- The robot's "eyes": a red window that glows when a small lamp behind it flashes.
- Datum: middle of the head; x right, y forward, z up.
- It lies against the inside of the helmet, a flattened ball with half-axes of 56.0 mm across and 46.4 mm up.
- It must cover three openings there, from z 9.3 to 31.6. Seen from above they run from 40° to 61°, 66° to 114° and 119° to 140°, with 90° straight ahead.
- Below the openings the helmet offers a sill only from z 7.2 up.
- The lower half of the head begins at z 0; stay above it.
- The lamp, 0.6 W and 9 mm across, stands at x 0, y 24 and reaches z 18.
- Indoor use. Fingers can press it through the openings.
- 100,000 a year.

It has to pass red light and look glossy, which points to transparent polystyrene, moulded in its colour. Polystyrene is brittle, and the posts between the openings stand in front of it, so a pressing finger pushes it off them and only the cement holds it. Posts and sill give about 400 mm² of joint; a hard press of 50 N puts 0.13 MPa on that on average, where a sound joint bears several. In the middle opening, about 45 mm by 27 mm, the same press spread over 10 mm would bring a flat 1.5 mm plate to about 27 MPa, against some 40 MPa for polystyrene, and the dome lowers it.

The outside follows the helmet's inner face with a gap of under 0.1 mm for cement. The wall is about 1.5 mm throughout, so the glow is even. The lamp is at least 18 mm away, so its 0.6 W does no harm.

One piece covers all three openings. It is 89 mm wide at the foot and reaches z 34, about 2 mm over their top edge. Cement goes on the posts, along the top and the sides, and below the openings on the sill from z 7.2 to 9.3; under that the foot stands free. The overlap at the lower outer corners is only about 1 mm. The foot stays just above z 0, clear of the lower half. The edges are drafted by 1° towards the front, so the shell leaves a two-part mould forwards without slides.

The part in FreeCAD (millimetres):

```python
"""Visor."""

from math import cos, radians, tan

import FreeCAD as App
import Part
from FreeCAD import Vector


def flipped(points):
    return [(-p[0], *p[1:]) for p in reversed(points)]


def both(half):
    """A symmetric outline from its right half."""
    return half + flipped([p for p in half if p[0]])


WALL = 1.8
DRAFT = 1.0
CEMENT = 0.08  # gap between cemented curved faces
HELMET_R = 58
HELMET_H = 48
VISOR, VISOR_T = both([(44.6, 0.6), (42, 21.5, 20), (33, 34, 6)]), 1.5


def outline(corners, level, inset=0.0):
    """The edges through the corners at y = level, drawn in by inset."""
    points = [Vector(c[0], level, c[1]) for c in corners]
    bends = []
    for k, (p, corner) in enumerate(zip(points, corners)):
        a = (p - points[k - 1]).normalize()
        b = (points[(k + 1) % len(points)] - p).normalize()
        angle = a.getAngle(b)
        left = Vector(-a.z - b.z, 0, a.x + b.x).normalize()
        p = p + left * (inset / cos(angle / 2))
        if len(corner) > 2:
            r = corner[2] - inset
            run, bulge = r * tan(angle / 2), r / cos(angle / 2) - r
            bends.append((p - a * run, p + left * bulge, p + b * run))
        else:
            bends.append((p,))
    edges = []
    for bend, following in zip(bends, bends[1:] + bends[:1]):
        if len(bend) > 1:
            edges.append(Part.Arc(*bend).toShape())
        edges.append(Part.LineSegment(bend[-1], following[0]).toShape())
    return edges


def pad(corners, start, end):
    """A drafted extrusion along y that narrows from start to end."""
    wide = outline(corners, start)
    narrow = outline(corners, end, (end - start) * tan(radians(DRAFT)))
    faces = [Part.Face(Part.Wire(wide)), Part.Face(Part.Wire(narrow))]
    for e, f in zip(wide, narrow):
        if isinstance(e.Curve, Part.Line):
            a, b = [v.Point for v in e.Vertexes]
            c, d = [v.Point for v in f.Vertexes]
            faces.append(Part.Face(Part.makePolygon([a, b, d, c, a])))
        else:
            faces.extend(Part.makeLoft([Part.Wire([e]), Part.Wire([f])], False, True).Faces)
    walls = Part.makeShell(faces)
    walls.sewShape()
    return Part.makeSolid(walls)


def squashed(solid):
    """The helmet is lower than it is deep."""
    matrix = App.Matrix()
    matrix.scale(1, 1, HELMET_H / HELMET_R)
    return solid.transformGeometry(matrix)


def shell(inset):
    return squashed(Part.makeSphere(HELMET_R - inset * 1.1))


visor = shell(WALL + CEMENT).common(pad(VISOR, 18, 60))
visor = visor.cut(shell(WALL + CEMENT + VISOR_T))

result = visor
Part.show(result)
```
